- What it does: fingers turn it to clamp and free the dose setting of a laboratory hand pump, several times a day.
- It bears on the flat face of a pointer disc 15 mm across, whose edge must stay visible. That face is the datum.
- An M3 screw, which cannot turn, stands 6.4 mm out of the face on the knob's axis.
- The thread is a brass insert, M3, 4 mm across and 6 mm long, set flush with the datum face.
- Clamping torque: 200 N mm. One turn frees the setting.
- Gloved, wet hands; steam at 121 °C.
- Needed: 8,000 yearly.

Two fingers must give 200 N mm. At half height the knob is 11.5 mm across, so each finger pushes 200/11.5 = 17 N, which wet gloves need flutes to hold. Twelve of them run up the side and fade towards the top. They start 2 mm above the foot, so the foot stays a full ring.

The foot is 13.5 mm across and leaves 0.75 mm of the pointer showing all round. The knob is 15 mm high and tapers to 9.5 mm, which also frees it from the mould.

It is moulded in PP. The hole for the insert tapers from 3.7 to 3.6 mm over 6.5 mm. The insert is set hot, and its knurl bites 0.15 to 0.2 mm into each side, so that PP melts into the knurl and keeps it from turning or pulling out. A hole of 4.04 to 3.9 mm would be too wide: the insert would be loose in the first 1.9 mm, and even at its inner end the knurl would bite only 0.045 mm. A narrower hole goes on to 12.5 mm depth. It clears the screw's end and cores out the thick middle, leaving a closed top of 2.5 mm.

The model, in build123d:

```python
"""Knob."""

from build123d import *

CUT = Mode.SUBTRACT
KNOB_D, KNOB_TOP_D, KNOB_H, KNOB_FLUTES, FLUTE_R = 13.5, 9.5, 15, 12, 1.1
SCREW_D = 3
INSERT_D, INSERT_L = 4, 6
UP = (Align.CENTER, Align.CENTER, Align.MIN)


def rod(d, start, end, plane=Plane.XY, d_end=None, mode=Mode.ADD):
    """A cylinder or cone along the plane's normal."""
    with Locations(plane.offset(start)):
        if d_end is None:
            return Cylinder(d / 2, end - start, align=UP, mode=mode)
        return Cone(d / 2, d_end / 2, end - start, align=UP, mode=mode)


with BuildPart() as knob:
    rod(KNOB_D, 0, KNOB_H, d_end=KNOB_TOP_D)
    fillet(knob.edges().sort_by(Axis.Z)[-1], 0.6)
    for k in range(KNOB_FLUTES):
        flute = Plane((KNOB_D / 2 + 0.2, 0, 0), x_dir=(0, 1, 0), z_dir=((KNOB_TOP_D - KNOB_D) / 2 + 0.7, 0, KNOB_H))
        rod(2 * FLUTE_R, 2, 2 * KNOB_H, Plane(Rot(0, 0, 360 * k / KNOB_FLUTES) * flute.location), mode=CUT)
    rod(INSERT_D - 0.3, 0, INSERT_L + 0.5, d_end=INSERT_D - 0.4, mode=CUT)  # the knurl melts its way in
    rod(SCREW_D + 0.6, 0, KNOB_H - 2.5, d_end=SCREW_D + 0.2, mode=CUT)

result = knob.part
```
